- Turning top of a drone's outrunner motor. It joins magnet ring, shaft and propeller, and should move cooling air up through the stator and out.
- Datum z = 0: upper face of the top bearing, whose inner ring is 20 × 27 mm.
- Shaft: 20 mm, up to z = 35.5, with a 6 × 6 × 20 mm key centred at z = 18.
- Shaft cap: 28 mm, on the bell's top at z = 36.5. An M8 screw in the shaft's end draws it down, and it passes the thrust to the shaft.
- Magnet ring: 135 mm bore, 140 mm outside, upper edge at z = 10.
- Stator windings end at z = −1.5.
- Propeller hub: foot at z = 32.5, 32 mm centre hole, four M6 screws at (±20, ±18).
- Blade bolts, with nuts 15 mm over corners, hang down to z = 20.5 on both sides at 50 mm radius.
- 628 N thrust, 40 N·m peak, 3,700 rpm; rain.
- 480 a year, each balanced.

Shaft bore, magnet seat and propeller spigot must run true to each other, so the bell is turned from 6061-T6. The fan is then milled into it and the keyway broached.

A 25 mm face rests on the bearing's inner ring only. The magnet ring fits over a 134.95 mm seat and takes four radial M4 screws, set in the vanes where there is metal.

From below, eight pockets leave eight vanes under a 2.5 mm top. Nearer the centre the vanes are cut back 11.5 mm, so air can enter from the stator. It leaves through a 13.5 mm high gap above the magnet ring. The flow has to be measured.

The 68 mm boss gives the M6 screws 12 mm of thread, and a 31.95 mm spigot centres the hub. Two 20 mm holes clear the blade nuts. Torque passes from magnet ring to propeller through the bell itself. Even if the key bore all 40 N·m, it would press its slot with 4,000 / (14 × 2.5) = 114 MPa.

The model, in build123d:

```python
"""Rotor bell. Carries the magnet ring and the propeller; its vanes should fan about 0.03 m3/s at 3,000 rpm up through the stator's slots and core, and out all round its rim. This is not yet measured.
Heights here are 128 more than in the brief: the top bearing's upper face lies at z = 128.
Bell and ring are balanced together to G2.5."""

import math
from build123d import *

def sin(angle):
    return math.sin(math.radians(angle))


def cos(angle):
    return math.cos(math.radians(angle))


def step(point, angle, ahead, left=0):
    """The point that lies so far ahead and to the left, looking along the angle."""
    return point[0] + ahead * cos(angle) - left * sin(angle), point[1] + ahead * sin(angle) + left * cos(angle)


QUARTERS = [(1, 1), (1, -1), (-1, -1), (-1, 1)]
DOWN = (Align.CENTER, Align.CENTER, Align.MAX)
PITCH = {3: 0.5, 4: 0.7, 5: 0.8, 6: 1, 8: 1.25, 12: 1.75, 16: 1.5}
CORE = {3: 2.5, 4: 3.3, 5: 4.2, 6: 5, 8: 6.8, 16: 14.5}
LEAD_IN = 0.5
BLADE_BOLT_R = 50
VENT_LINES, VENT_W, VENT_R, VENT_WAVE = (-362, -437, -485, -530, -574, -608), (164, 212), 6, 3
PILOT_PLAY = 0.05
BASE_TOP = 128
BEARING_D = 20
STATOR_D = 127.6
AIR_GAP = 0.7
MAGNET_T = 3
BELL_D, RING_Z, BELL_UNDER, BELL_TOP, BELL_BOSS_D, BELL_BLEND = 140, (78, 138), 129.5, 154, 68, 1.5
RING_BORE = STATOR_D + 2 * (AIR_GAP + MAGNET_T)
VANES, VANE, VENT_TOP, VENT_R, RELIEF_R, RELIEF_Z, NUT_WAY_D = 8, [(36, 4), (90, 15)], 151.5, 7.5, (16, 54), 141, 20  # the blades' nuts reach through the bell's top
RING_SCREWS, RING_SCREW_Z, RING_SCREW_R, RING_THREAD = 4, 134, BELL_D / 2 - 0.25, 9
SPACER_D = 25
KEY_W = 6
KEYWAY_TO = 12.8
HUB_Z = 160.5
HUB_SPIGOT_D = 32
HUB_SPIGOT_H = 4
HUB_THREAD = 12
HUB_SCREWS = [(sx * 20, sy * 18) for sx, sy in QUARTERS]


def lead_in(r, z, dr, dz, size=LEAD_IN):
    """The two ends of a chamfer at a corner: first the one on the end face, then the one on the round face."""
    return [(r + dr * size, z), (r, z + dz * size)]


BELL_SEAT_R, HUB_SPIGOT_R, SPIGOT_TOP = (RING_BORE - PILOT_PLAY) / 2, (HUB_SPIGOT_D - PILOT_PLAY) / 2, HUB_Z + HUB_SPIGOT_H
BELL_LOWER = [(SPACER_D / 2, BASE_TOP), (SPACER_D / 2, BELL_UNDER), *lead_in(BELL_SEAT_R, BELL_UNDER, -1, 1), (BELL_SEAT_R, RING_Z[1]), (BELL_D / 2, RING_Z[1])]
BELL_UPPER = [*lead_in(BELL_D / 2, BELL_TOP, -1, -1, 1.5)[::-1], (BELL_BOSS_D / 2 + BELL_BLEND, BELL_TOP), (BELL_BOSS_D / 2, BELL_TOP + BELL_BLEND),
              (BELL_BOSS_D / 2, HUB_Z), (HUB_SPIGOT_R, HUB_Z), *lead_in(HUB_SPIGOT_R, SPIGOT_TOP, -1, -1)[::-1]]
BELL_BORE = [(BEARING_D / 2, SPIGOT_TOP), *lead_in(BEARING_D / 2, BASE_TOP, 1, 1)[::-1]]


def level(z):
    return Plane.XY.offset(z)


def holes(plane, spots, d, depth):
    """Round holes from the plane into the piece that is being built."""
    with Locations(*[plane * Pos(spot) for spot in spots]):
        Cylinder(d / 2, depth, align=DOWN, mode=Mode.SUBTRACT)


def tapped(plane, spots, d, depth):
    """Blind threads, drilled three pitches deeper."""
    holes(plane, spots, d, depth)
    holes(plane, spots, CORE[d], depth + 3 * PITCH[d])


def outline(points, radius=0, plane=Plane.XY):
    """A polygon on a plane, with round corners."""
    with BuildSketch(plane) as sketch:
        area = sum(a[0] * b[1] - b[0] * a[1] for a, b in zip(points, [*points[1:], points[0]]))
        Polygon(*(points if area > 0 else points[::-1]), align=None)
        if radius:
            fillet(sketch.vertices(), radius)
    return sketch.sketch


def turned(profile):
    """Revolves (radius, z) points about Z into the piece that is being built."""
    revolve(outline(profile, plane=Plane.XZ), Axis.Z)


def pair(at, dx, dy=0):
    return [(at[0] - dx, at[1] - dy), (at[0] + dx, at[1] + dy)]


def gap_sketch(count, rib, radius):
    """The room between two of so many ribs, about the X axis; a rib is given by its radius and width at two places."""
    side = [step((0, 0), 180 / count, r, -width / 2) for r, width in rib]
    return outline([*side, *[(x, -y) for x, y in side[::-1]]], radius)


def make_ring(outside, bore, thick):
    with BuildPart() as ring:
        with BuildSketch():
            Circle(outside / 2)
            Circle(bore / 2, mode=Mode.SUBTRACT)
        extrude(amount=thick)
    return ring.part


RING_SCREW_AT = [Rot(0, 0, 180 / VANES + 360 * k / RING_SCREWS) * Pos(RING_SCREW_R, 0, RING_SCREW_Z) * Rot(0, 90, 0) for k in range(RING_SCREWS)]

with BuildPart() as bell:
    turned([*BELL_LOWER, *BELL_UPPER, *BELL_BORE])
    with BuildSketch(level(VENT_TOP)), PolarLocations(0, VANES):
        add(gap_sketch(VANES, VANE, VENT_R))
    extrude(amount=BASE_TOP - VENT_TOP, mode=Mode.SUBTRACT)
    with Locations((0, 0, BASE_TOP)):
        add(make_ring(2 * RELIEF_R[1], 2 * RELIEF_R[0], RELIEF_Z - BASE_TOP), mode=Mode.SUBTRACT)
    for at in RING_SCREW_AT:
        tapped(Plane(at).offset(BELL_SEAT_R - RING_SCREW_R), [(0, 0)], 4, RING_THREAD)
    tapped(level(HUB_Z), HUB_SCREWS, 6, HUB_THREAD)
    holes(level(BELL_TOP), pair((0, 0), BLADE_BOLT_R), NUT_WAY_D, BELL_TOP - VENT_TOP)
    with Locations((0, 0, BASE_TOP)):
        Box(KEYWAY_TO, KEY_W, SPIGOT_TOP - BASE_TOP, align=(Align.MIN, Align.CENTER, Align.MIN), mode=Mode.SUBTRACT)

result = bell.part
```
